A guitar's thin metal body can't resist its strings alone. This member runs inside it, from the neck's heel to the tail. Datum: the tail's outer face (y = 0) and the top's front face (z = 0).
- Heel: starts at y = 467, 56 mm wide and 69 mm deep. Its front face is at z = 1.6 and leans back 1.5 degrees. A mortise will be cut to suit, up to 30 mm long, with R7.5 corners.
- Tail block: its face is at y = 26.8.
- A ledge's underside is at z = -22.8, with 2.9 x 19 mm screws coming down through 0.8 mm of sheet at y = 61.8 and 286.8.
- Shims, nominally 3 mm, go at the ledge and at the tail block.
- The back's inside is at z = -77; leave 20 mm for props.
- Strings pull 850 N at worst, 12 mm above the top at the heel and 21 mm above it at the saddle, y = 176.

Bending governs. With the section's middle 41 mm below the top, the moment under the saddle is 850 N x 62 mm = 53 N·m. Maple of 20 x 30 mm has a modulus of 3,000 mm³, so it sees 18 MPa, plus 1.4 MPa of compression. That is comfortable, and it leaves 21 mm behind for props.

The stick is routed on its side from planed board, with the grain along it. Its top lies at z = -25.8 and its end at y = 29.8, 3 mm from ledge and block, so shims can set the neck's angle.

At the heel it rises into a tenon 30 mm long and about 57 mm high, which gives a long glued face against the folding load. The tenon's foot and end are cut at the neck's 1.5 degrees, so it seats squarely when pushed home. Its end is rounded at R8 to clear the mortise's corners. An R4.5 fillet eases the step. Two 2 mm pilots, 20 mm deep, take the ledge screws.

CAD program (OpenSCAD, mm):

```openscad
// Neck stick.

$fn = 96;

SCALE = 648;
BODY_FRET = 14;
COMPENSATION = 2.5;  // the strings leave the saddle's front face so far beyond the scale
SADDLE_T = 3;
SHEET = 0.8;
GLUE_GAP = 0.1;
BODY_L = 467;
NUT_Y = SCALE * (1 - pow(2, -BODY_FRET / 12));  // from the body's edge
BRIDGE_Y = BODY_L + NUT_Y - SCALE - COMPENSATION - SADDLE_T / 2;
WELL_DEPTH = 22;
STICK_W = 20;
STICK_H = 30;
TENON_R = 4.5;
TAIL_BLOCK = [44, 26, 50];
SHIM_T = 3;  // the fitter picks each shim from 0.5 to 5.5 thick to suit the neck's angle
STICK_Z = -WELL_DEPTH - SHEET - SHIM_T;
STICK_END = SHEET + TAIL_BLOCK[1] + SHIM_T;
LEDGE_SCREW_R = 112.5;
NECK_ANGLE = 1.5;
NECK_RISE = 1.6;
MORTISE_L = 30;
TENON_END_R = 8;
MORTISE_H = (NECK_RISE - STICK_Z + STICK_H) * cos(NECK_ANGLE);
TAP_WOOD_PILOT = 2;
EPS = 0.01;

// A point of the neck's frame, in the body's y and z.
function neck(y, z) = [
    BODY_L + y * cos(NECK_ANGLE) + z * sin(NECK_ANGLE),
    NECK_RISE - y * sin(NECK_ANGLE) + z * cos(NECK_ANGLE)
];

module at_neck() {
    translate([0, BODY_L, NECK_RISE])
        rotate([-NECK_ANGLE, 0, 0])
            children();
}

// The room that a twist drill leaves below z = 0.
module drilled(d, depth) {
    rotate_extrude()
        polygon([[0, 1], [0, -depth - 0.3 * d], [d / 2, -depth], [d / 2, 1]]);
}

LEDGE_HOLES = [[0, -LEDGE_SCREW_R], [0, LEDGE_SCREW_R]];
STICK_DRILLING = [
    for (p = LEDGE_HOLES) [[p[0], BRIDGE_Y + p[1], STICK_Z], TAP_WOOD_PILOT, 20]
];  // place, diameter, depth

// The stick's outline in y and z. The tenon's foot and end lie at the neck's angle,
// and seat on the mortise's floor and end wall.
module stick_side() {
    floor_z = STICK_Z - STICK_H;
    polygon(concat(
        [
            [STICK_END, floor_z],
            [BODY_L, floor_z],
            neck(MORTISE_L, -MORTISE_H),
            neck(MORTISE_L, -GLUE_GAP),
            [BODY_L, NECK_RISE - GLUE_GAP]
        ],
        [
            for (i = [0:24])
                let (a = -90 * i / 24)
                [BODY_L - TENON_R + TENON_R * cos(a), STICK_Z + TENON_R + TENON_R * sin(a)]
        ],
        [[STICK_END, STICK_Z]]
    ));
}

// The waste outside the two rounded upright edges of the tenon's end.
module tenon_end_waste() {
    at_neck()
        for (side = [0, 1])
            mirror([side, 0, 0])
                translate([STICK_W / 2 - TENON_END_R, MORTISE_L - TENON_END_R, -MORTISE_H - 1])
                    linear_extrude(MORTISE_H + 2)
                        difference() {
                            square(TENON_END_R + EPS);
                            circle(TENON_END_R);
                        }
}

module stick() {
    difference() {
        rotate([90, 0, 90])
            linear_extrude(STICK_W, center = true)
                stick_side();
        tenon_end_waste();
        for (hole = STICK_DRILLING)
            translate(hole[0])
                drilled(hole[1], hole[2]);
    }
}

stick();
```
